Cables rise out of a robot's base through a steel tube on the swivel axis. The tube's upper mouth must be closed against swarf and coolant, and the harness held in its middle.

- Tube bore: 72 mm, with a 1.5 mm chamfer at the mouth.
- A plastic liner with a 66 mm bore ends 13.5 mm below the mouth and forms a ledge.
- Harness: round, 28 mm thick, in a textile sleeve. Its plugs are already on and are too large to thread through a close hole.
- Tube and harness turn together here, so nothing slides.
- Oil mist, grease and coolant.
- It must go in and out by hand, without fasteners, when the harness is changed.

We need 400 a year.

The plugs rule out a closed ring, so this is a thick rubber disc with a 28 mm hole and a slit from the hole to the rim. It opens round the harness and is then pushed into the tube. NBR withstands oil and grease. Water-jet cutting from sheet makes hole, slit and rim at once, without a mould; a laser would char rubber this thick.

The disc is 75.8 mm across, 3.8 mm more than the tube's bore. Pressing it in closes the 0.4 mm slit and squeezes the rubber onto the harness, so the disc holds itself and needs no clamp.

It is 12 mm thick and rests on the liner's end. Rubber keeps its volume: between a 72 mm bore and a 28 mm harness the disc swells to 12 x 1,240/1,100 = 13.5 mm. That just fills the depth up to the tube's mouth.

CAD program (CadQuery, mm):

```python
"""Sleeve gland."""

import cadquery as cq

SEAL_BORE = 28
SEAL_SLIT = 0.4  # the gland opens here to go round the harness, and closes as it is pressed in
SLEEVE_BORE = 72
GLAND_T, GLAND_SQUEEZE = 12, 1.9  # rubber that grips the harness and closes the sleeve's upper mouth

radius = SLEEVE_BORE / 2 + GLAND_SQUEEZE

seal = (
    cq.Workplane("XY")
    .circle(radius)
    .circle(SEAL_BORE / 2)
    .extrude(GLAND_T)
)

# the slit runs from the bore out through the rim
slit = (
    cq.Workplane("XY")
    .box(SEAL_SLIT, 2 * radius, GLAND_T, centered=(True, False, False))
    .translate((0, -2 * radius, 0))
)

result = seal.cut(slit)
```
